This part turns a hand's push into the pull of an over-centre latch clamp, and carries a soft grip.

Datum: pivot axis on the centre plane; x along the handle, z up. Closed, x falls 8° toward the tip, and the mounting face lies 14 mm below the pivot.

- Base: a 4 mm thick upright on the centre plane, reaching 5 mm above the pivot. The lever straddles it.
- Pivot: 4.8 mm rivet at the datum.
- Cross pin: 7 mm, turning at x = 16.46, z = 1.15.
- Nuts beside the cross pin: corners come in to y = ±5.96.
- Grip: covers x = 26.5 to 69, at most 17 mm wide, with its top at z = 22.8. It must not pull off.
- Loads: 1,670 N from cross pin to pivot; 100 N down at x = 64.
- Wet, outdoors. 100,000 a year.

Two cheeks and a stiff handle can come from one blank, folded once into a U. It is 2 mm stainless 304 from a progressive die. The gap is 4.3 mm, so the cheeks clear the base and the fold has a 2.15 mm inner radius, just above the sheet's thickness. Outside, the cheeks stand at ±4.15 mm, 1.8 mm inside the nuts.

The holes are 5 and 7.2 mm. They are punched in the flat, and 0.2 mm of play covers small errors of the fold.

The round back runs on to x = 64 as an open channel. Its rims are deepest near the cheeks, where 100 N at the end gives 2,690 N mm / 17.7 mm³ = 152 MPa. With the 4.3 mm depth of the far end it would be 226 MPa, above the 205 MPa or so at which soft 304 yields. A 0.7 mm barb on each rim keys the grip.

CAD program (CadQuery, mm):

```python
"""Lever."""

from math import cos, radians, sin, tan
import cadquery as cq

SHEET = 2
CRANK = 16.5
PAST_CENTRE = 4  # degrees that the locked crank points below level
PIVOT_HOLE = 5
PIN_HOLE = 7.2
DROOP = 8  # degrees that the back falls toward the tip
CHEEK_GAP, CHEEK_R, CHEEK_SLOPE = 2 * SHEET + 0.3, 6, 28
CHEEK_Y = CHEEK_GAP / 2 + SHEET  # 304 folds no tighter than its thickness, so the back is fully round
BACK_X, BACK_Z = 19.5, 21.5
THROAT_Z, THROAT_SLOPE, THROAT_R = 6.8, 39, 10
TANG_END, TANG_DEPTH = 64, 4.3  # the channel runs on inside the grip
RIB_DEPTH, RIB_END = 5.4, 53  # its rims run deeper toward the throat, where a thumb bends it most
BARB = 0.7  # behind the rib, a barb on each rim keys the grip
CRANK_END = cq.Vector(CRANK * cos(radians(DROOP - PAST_CENTRE)), CRANK * sin(radians(DROOP - PAST_CENTRE)))


def rounded(corners):
    """A closed outline on XZ from corners (x, z, radius), the first of them sharp."""
    points = [cq.Vector(x, z) for x, z, _ in corners]
    outline = cq.Workplane("XZ").moveTo(points[0].x, points[0].y)
    for i in range(1, len(corners)):
        corner, radius = points[i], corners[i][2]
        if radius == 0:
            outline = outline.lineTo(corner.x, corner.y)
            continue
        back = (points[i - 1] - corner).normalized()
        ahead = (points[(i + 1) % len(points)] - corner).normalized()
        setback = radius / tan(back.getAngle(ahead) / 2)
        start, end = corner + back * setback, corner + ahead * setback
        outline = outline.lineTo(start.x, start.y).tangentArcPoint((end.x, end.y), relative=False)
    return outline.close()


def eye_corner(centre, start, end):
    """The corner (x, z, radius) that rounds a cheek about one of its holes, between two angles."""
    reach, angle = CHEEK_R / cos(radians(end - start) / 2), radians(start + end) / 2
    return centre.x + reach * cos(angle), centre.y + reach * sin(angle), CHEEK_R - 0.1


def cheek_outline():
    """Corners (x, z, radius) of a cheek: shoulder, nose, heel, throat and the rim of the tang."""
    rim, rear, slope = BACK_Z - TANG_DEPTH, CRANK_END.x + CHEEK_R, radians(CHEEK_SLOPE)
    above, below = 90 + CHEEK_SLOPE, 270 + DROOP - PAST_CENTRE
    ahead = (above + below) / 2
    throat = rear + (BACK_Z - RIB_DEPTH - THROAT_Z) / tan(radians(THROAT_SLOPE))
    return [(BACK_X, CHEEK_R / cos(slope) + BACK_X * tan(slope), 1),
            eye_corner(cq.Vector(), above, ahead), eye_corner(cq.Vector(), ahead, below), eye_corner(CRANK_END, below, 360),
            (rear, THROAT_Z, THROAT_R), (throat, BACK_Z - RIB_DEPTH, THROAT_R), (RIB_END, rim, 1), (RIB_END + BARB, rim - BARB, 1), (TANG_END, rim, 1)]


def lever_form():
    """One blank folded to a U: two cheeks, and a round back that runs on as the tang."""
    side = rounded([(BACK_X, BACK_Z + 1, 0), *cheek_outline(), (TANG_END, BACK_Z + 1, 0)])
    return (
        cq.Workplane("YZ")
        .center(0, -CHEEK_Y)
        .slot2D(2 * BACK_Z + 2 * CHEEK_Y, 2 * CHEEK_Y, 90)
        .slot2D(2 * BACK_Z + CHEEK_GAP, CHEEK_GAP, 90)
        .extrude(TANG_END + 1, both=True)
        .intersect(side.extrude(CHEEK_Y + 1, both=True))
    )


holes = (
    cq.Workplane("XZ")
    .circle(PIVOT_HOLE / 2)
    .moveTo(CRANK_END.x, CRANK_END.y)
    .circle(PIN_HOLE / 2)
    .extrude(CHEEK_Y, both=True)
)

result = lever_form().cut(holes)
```
